Drive wheel, without its tyre, for the foot of a walking toy robot. Axial sizes are from the end of the gearbox's bearing tube.

- Axle: 3 mm steel, standing out 7.3 mm, knurled from 0.5 to 6.7 mm.
- Soft tyre: 28 mm outside, 21.5 mm bore when free, 8.6 mm wide. It must not creep off, above all not towards the gearbox.
- The opening in the sole leaves 11.3 mm of width.
- Torque up to 0.068 N m, both ways, with no slip on the axle.
- The wheel must not rub on the tube, nor on the boss of a gear pin beside it, which is 5.8 mm across, lies 11.5 mm from the axle's middle and stands out 0.1 mm further than the tube. The axle has 0.15 mm of end play each way.
- Dust and hair from indoor floors get in.
- Two per robot, 200,000 a year.

Acetal is tough enough to be pressed on a knurl, and a moulded wheel needs no further work. The bore is 2.94 mm and the hub 6.8 mm long, so it covers the whole knurl and ends level with the axle when the wheel stands 0.5 mm off the tube. With the axle held at its other end, a flat punch presses on the hub until it meets the axle's end, and so sets that gap. End play then leaves 0.25 mm at the gear pin's boss and 0.65 mm at the opening's far edge. A hub of 7 mm would end level at 0.3 mm off the tube. That is too close: the boss would be 0.2 mm from the wheel, and end play would leave 0.05 mm, less than moulding and pressing can hold.

The rim is 22 mm across, which stretches the tyre by 0.5 mm and makes it grip. On the gearbox side a flange of 24.4 mm stops it. The other side is open, so the tyre is simply pushed on.

At 10 mm the wheel is wider than the tyre and still clears the opening. Rim, web and hub wall are all about 1.5 to 1.9 mm thick and the inside is open to one side, so it cools evenly and comes out round.

The model, in build123d:

```python
"""Wheel. Its web is on the gearbox's side, z = 0."""

from build123d import *

SHAFT_D = 3
WHEEL_RIM_D = 22
WHEEL_W = 10
HUB_L = 6.8  # pressed on level with the axle's end, it keeps the wheel 0.5 off the gearbox's tube

rim, bore = WHEEL_RIM_D / 2, (SHAFT_D - 0.06) / 2
with BuildPart() as wheel:
    with BuildSketch(Plane.XZ):
        Polygon((bore, 0.4), (bore + 0.4, 0), (rim + 1.2, 0), (rim + 1.2, 1), (rim + 0.05, 1), (rim - 0.05, WHEEL_W - 0.4), (rim - 0.4, WHEEL_W), (rim - 1.5, WHEEL_W), (rim - 1.7, 1.6),
                (3.4, 1.6), (3.2, HUB_L), (bore, HUB_L), align=None)
    revolve()

result = wheel.part
```
